In a small helicopter's drive, this part carries up to 11.5 N m from the acetal main wheel to the outside of a one-way roller clutch, 20 mm across and 26 long, which relies on a tight seat even 40 K above room temperature. Heights are from the bearing block below, on the mast's axis: the clutch stands from 1.7 to 27.7 mm, above a turning shoulder 18 mm across that ends at 1.6; the wheel has a 28.06 mm bore, and its web's underside, at 4.5 mm, is held by four M3 screws from above, on an 18.5 mm radius, that end at 1.1 mm. Two 5 mm magnets sit in that underside at 23.5 mm radius and must not drop out, and from 22 to 28 mm a second wheel turns around the part with a 29 mm bore. A speed sensor for the magnets stands on the block, 3 mm high, with its near face 23.5 mm from the axis.

The clutch needs a round, stiff seat, so the hub is turned from 7075 with a 4 mm wall. The bore is 19.96 mm, a 0.04 mm press. Warming by 40 K opens aluminium over steel by 20 × 0.000011 × 40 = 0.009 mm, so about 0.03 mm of grip remains. A lip of 18.6 mm bore stops the clutch at 1.7 mm and clears the turning shoulder by 0.3 mm all round.

The 28 mm barrel centres the wheel and leaves 0.5 mm inside the second wheel's bore. A 45 mm flange, 3.5 thick, lies against the web. Four M3 threads go right through it, and each screw carries 11.5 / (4 × 0.0185) = 155 N. The flange also laps 1.5 mm over each magnet, so the magnets can't fall out. Its underside runs 1 mm above the block, and its rim passes the speed sensor with 1 mm to spare.

CAD program (FreeCAD, mm):

```python
"""Freewheel hub."""

import FreeCAD as App
import Part
from FreeCAD import Vector

LEAD_IN = 0.3
TIGHT = 0.04  # interference of the roller clutch's cup in its hub
GEAR_BLOCK_Z, GEAR_BLOCK_H = 262, 14
GEAR_FLOOR = GEAR_BLOCK_Z + GEAR_BLOCK_H
MAIN_GEAR_Z = GEAR_FLOOR + 1.5
GEAR_BOLT_R = 18.5
GEAR_RECESS = (86, 3)  # under the main gear, for its hub's flange and the speed sensor
FREEWHEEL, FREEWHEEL_Z = (14, 20, 26), 1.7  # HFL1426, with a roller bearing at each end: bore, outside, length
Z = Vector(0, 0, 1)


def steps(start, *rounds, lead=LEAD_IN):
    """A turned outline as (diameter, z): cylinders (diameter, end) one after the other, both ends chamfered."""
    points = []
    for d, end in rounds:
        points += [(d, start), (d, end)]
        start = end
    (d0, z0), (d1, z1) = points[0], points[-1]
    return [(d0 - 2 * lead, z0), (d0, z0 + abs(lead)), *points[1:-1], (d1, z1 - abs(lead)), (d1 - 2 * lead, z1)]


def bores(start, *rounds):
    return steps(start, *rounds, lead=-LEAD_IN)


def turned(outside, inside):
    """The body of revolution between two outlines."""
    points = [Vector(d / 2, 0, z) for d, z in outside + inside[::-1]]
    profile = Part.Face(Part.makePolygon(points + points[:1]))
    return profile.revolve(Vector(0, 0, 0), Z, 360)


HUB_END = FREEWHEEL_Z + FREEWHEEL[2]
FREEWHEEL_HUB = steps(1, (45, MAIN_GEAR_Z + GEAR_RECESS[1] - GEAR_FLOOR), (28, HUB_END)), bores(1, (18.6, FREEWHEEL_Z), (FREEWHEEL[1] - TIGHT, HUB_END))
GEAR_BOLTS = [(GEAR_BOLT_R, 0), (0, GEAR_BOLT_R), (-GEAR_BOLT_R, 0), (0, -GEAR_BOLT_R)]

hub = turned(*FREEWHEEL_HUB)
for x, y in GEAR_BOLTS:
    hub = hub.cut(Part.makeCylinder(3 / 2, 6, Vector(x, y, 0), Z))

result = hub
Part.show(result)
```
